A colour display in a control panel needs a clear cover. Take the centre of the screen opening as datum.

- The opening in the front film is 56 x 97 mm with R1 corners. The film's edge will lie over the cover's border.
- Behind it, a plastic frame has the same opening and a border 5.5 mm wide, so its outside is 67 x 108 mm.
- From the frame's face to the underside of the film there are 2.2 mm.
- The picture, 54 x 95 mm, must stay free of edges and glue.

A finger may press on the middle. The front is to be splash-tight to IP54 and is wiped often; temperatures run from -20 to 60 °C. The quantity is 10,000 a year, and the tooling budget is already spent on larger parts.

This is a flat pane, so I cut it by laser from hard-coated clear acrylic. That needs no tool, and the coating stands up to wiping.

The thickness is 2 mm, a stock size. It leaves 0.2 mm of the depth for a double-sided tape on the frame, so the film runs level from frame to pane.

The pane measures 63 x 104 mm and laps the opening by 3.5 mm on every side. This border gives the tape room to seal, and the film covers it, so neither tape nor cut edge shows. It also leaves 2 mm of the frame's border outside the pane for a locating pocket.

The corners have a 2 mm radius, which avoids sharp points where acrylic chips.

CAD program (CadQuery, mm):

```python
"""Window."""

import cadquery as cq

WINDOW_T = 2
CORNER_R = 2
SCREEN = (56, 97)
WINDOW_LAP = 3.5


def grown(size, by):
    return size[0] + 2 * by, size[1] + 2 * by


size = grown(SCREEN, WINDOW_LAP)
radius = CORNER_R
thickness = WINDOW_T

result = (
    cq.Workplane("XY")
    .rect(*size)
    .extrude(thickness)
    .edges("|Z")
    .fillet(radius)
)
```
